The cross axis of a telescope mount is held in its housing by a ring on the spindle's lower end. The ring sets the axial play and must then stay put. Depths are from the housing's lower face, downward.

- PTFE washer, 24.3 × 31 mm, from 0 to 1 mm.
- The spindle's 24 mm journal ends at 1.7 mm. A groove follows to 4.7 mm, then an M22 × 1.5 thread to 16 mm.
- A hollow cover surrounds the ring: 44 mm free diameter down to 16 mm. It is taken off downward before any adjustment.
- Axial load 140 N, as when the mount is lifted by its saddle.
- Adjusted at assembly and in service from below.
- Greased, −10 to 40 °C; 4,000 a year.

The play has to be set finely and then locked. A threaded ring does both, turned from 6061-T6 bar so that face and thread are square to each other.

It is 36 mm across, 4 mm clear of the cover all round, and 12 mm long. Its face covers the whole washer, which sees 140 / 291 mm² = 0.5 MPa. A recess 24.4 mm wide and 1.5 mm deep takes the journal's end; without it the ring would meet the journal before it pressed on the washer.

About 8.3 mm of thread engages beyond the spindle's groove, ample for 140 N.

Two 3 mm holes in the lower face, 29 mm apart, take a pin spanner. Two opposed M4 grub screws, 8 mm below the housing, lock the ring on the spindle's thread. As they face each other, their thrusts cancel and don't push the ring to one side. Bare, though, the hard screws would bruise the thread's crests, and these would tear the ring's aluminium thread at the next adjustment. So a brass pad, 3 mm across and 2 mm long, goes in under each screw; with a screw 5 mm long it fills the ring's 7 mm wall. The pads are cut from 3 mm rod and put in before the screws; the holes, drilled 3.3 mm and tapped right through the wall, let them slide in to the spindle.

CAD program (build123d, mm):

```python
"""Dec retaining ring. Z points up the spindle; the housing's lower face is at Z = -45."""

import math
from build123d import *

CUT = Mode.SUBTRACT
Z = Vector(0, 0, 1)


def sin(degrees):
    return math.sin(math.radians(degrees))


def cos(degrees):
    return math.cos(math.radians(degrees))


def tan(degrees):
    return math.tan(math.radians(degrees))


def polar(radius, degrees, centre=(0, 0)):
    return centre[0] + radius * cos(degrees), centre[1] + radius * sin(degrees)


def bearing(start, end):
    """The direction from one point of a sketch to another, in degrees."""
    return math.degrees(math.atan2(end[1] - start[1], end[0] - start[0]))


def hole(at, along, d, depth, **more):
    """A drilled hole, depth to the end of its full diameter; more: tap, tap_depth, pitch, ream, countersink."""
    return dict(at=tuple(Vector(at)), along=tuple(Vector(along)), d=d, depth=depth, **more)


DEC_THREAD = (22, 1.5)
WASHER = 1
RING_RECESS = 1.5
DEC_FOOT = -45
DEC_JOURNAL = 24


def segments(corners):
    """The lines and arcs round an outline of corners (x, y) or (x, y, radius): (start, end, radius), positive where it turns left."""
    bends = []
    for before, corner, after in zip([corners[-1], *corners], corners, [*corners[1:], corners[0]]):
        here, radius = Vector(corner[:2]), corner[2] if len(corner) > 2 else 0
        come, go = (here - Vector(before[:2])).normalized(), (Vector(after[:2]) - here).normalized()
        turn = math.atan2(come.cross(go).Z, come.dot(go))
        reach = radius * math.tan(abs(turn) / 2)
        bends.append((here - come * reach, here + go * reach, math.copysign(radius, turn)))
    lines = [(bend[1], following[0], 0) for bend, following in zip(bends, [*bends[1:], bends[0]])]
    return [((a.X, a.Y), (b.X, b.Y), r) for pair in zip(bends, lines) for a, b, r in pair if (a - b).length > 1e-6]


def arc_middle(start, end, radius):
    chord = math.dist(start, end)
    rise = abs(radius) - math.sqrt(max(radius**2 - chord**2 / 4, 0))
    return polar(math.copysign(rise, radius), bearing(start, end) - 90, ((start[0] + end[0]) / 2, (start[1] + end[1]) / 2))


def sketch(corners, plane=Plane.XY):
    edges = [Edge.make_three_point_arc(a, arc_middle(a, b, r), b) if r else Edge.make_line(a, b) for a, b, r in segments(corners)]
    return Face(Wire(edges)).moved(plane.location)


def turned(profile, plane=Plane.XY, mode=Mode.ADD):
    """Revolves a profile of (radius, height) about the plane's normal."""
    revolve(sketch(profile, Plane(plane.origin, plane.x_dir, -plane.y_dir)), Axis(plane.origin, plane.z_dir), mode=mode)


def drill(holes):
    """Holes with the drill's point; threads at their major diameter."""
    for h in holes:
        radius, mouth = h["d"] / 2, h.get("countersink", 0) / 2
        wide, deep = h.get("tap", h.get("ream", h["d"])) / 2, h.get("tap_depth", h["depth"])
        entry = [(mouth, -1), (mouth, 0), (wide, mouth - wide)] if mouth else [(wide, -1)]
        step = [(wide, deep), (radius, deep)] if deep < h["depth"] else [(wide, h["depth"])] * (wide > radius)
        turned([(0, -1), *entry, *step, (radius, h["depth"]), (0, h["depth"] + radius / tan(59))], Plane(h["at"], z_dir=h["along"]), CUT)


def ring_profile(outside, journal, thread, end, face):
    """A retaining ring, recessed for the journal's end."""
    return [(thread[0] / 2, end), (outside - 0.5, end), (outside, end + 0.5), (outside, face - 0.5), (outside - 0.5, face), (journal / 2 + 0.2, face), (journal / 2 + 0.2, face - RING_RECESS), (thread[0] / 2, face - RING_RECESS)]


DEC_RING_END = -58
DEC_RING_PROFILE = ring_profile(18, DEC_JOURNAL, DEC_THREAD, DEC_RING_END, DEC_FOOT - WASHER)
DEC_GRUBS, DEC_GRUB_AT = (90, 270), -53  # each hole takes a brass pad, 3 x 2, and then an M4 x 5 screw
DEC_RING_HOLES = [hole((*polar(18, a), DEC_GRUB_AT), (-cos(a), -sin(a), 0), 3.3, 10, tap=4, tap_depth=9) for a in DEC_GRUBS] + [hole((x, 0, DEC_RING_END), Z, 3, 3) for x in (-14.5, 14.5)]
profile = DEC_RING_PROFILE
holes = DEC_RING_HOLES

with BuildPart() as part:
    turned(profile)
    drill(holes)

result = part.part
```
